A hook's swivel hangs on two ball bearings, and their inner rings rest on a lock nut at the shaft's lower end. Something has to fill the space between the lower ring and the nut's tab washer.

Datum: the lower face of the inner ring, distances downward. The ring has a 17 mm bore with 0.5 mm chamfers and is about 24 mm across; the outer ring turns, and must not be touched. The shaft's M15x1 thread runs from 1.5 to 12 mm. Above it a neck of 13.4 mm, still too thick for the washer's tongue to pass, reaches 0.5 mm up into the ring. A slot for the washer's tongue has its full width only from 3 mm on. Washer and nut together are 6 mm high.

The whole hook load passes through here: 1.02 kN at proof load. It is greased and enclosed. We build 200 swivels a year.

Put straight against the bearing, the washer's tongue would meet solid shaft, since the slot is only open from 3 mm down. A 4 mm thick ring sets it clear of the slot's round end. Washer and nut then finish at 10 mm, with 2 mm of thread to spare.

The outside is 23 mm, just inside the inner ring's edge, so it can't rub on the outer ring. The bore is 15.2 mm and slips over the thread. Between the ring's chamfer at 18 mm and the 23 mm edge about 160 mm² carry 1.02 kN, or 6 MPa.

That asks nothing special of the steel. I turn it from free-cutting bar, faced and parted off, and zinc-plate it.

CAD program (CadQuery, mm):

```python
"""Swivel spacer. z = 0 is its lower face, on the tab washer, and z points up; the brief's datum is at z = 4."""

import cadquery as cq

SWIVEL_SPACER_T = 4
SWIVEL_SPACER_OUT, SWIVEL_SPACER_IN = 23, 15.2

result = (
    cq.Workplane("XY")
    .circle(SWIVEL_SPACER_OUT / 2)
    .circle(SWIVEL_SPACER_IN / 2)
    .extrude(SWIVEL_SPACER_T)
)
```
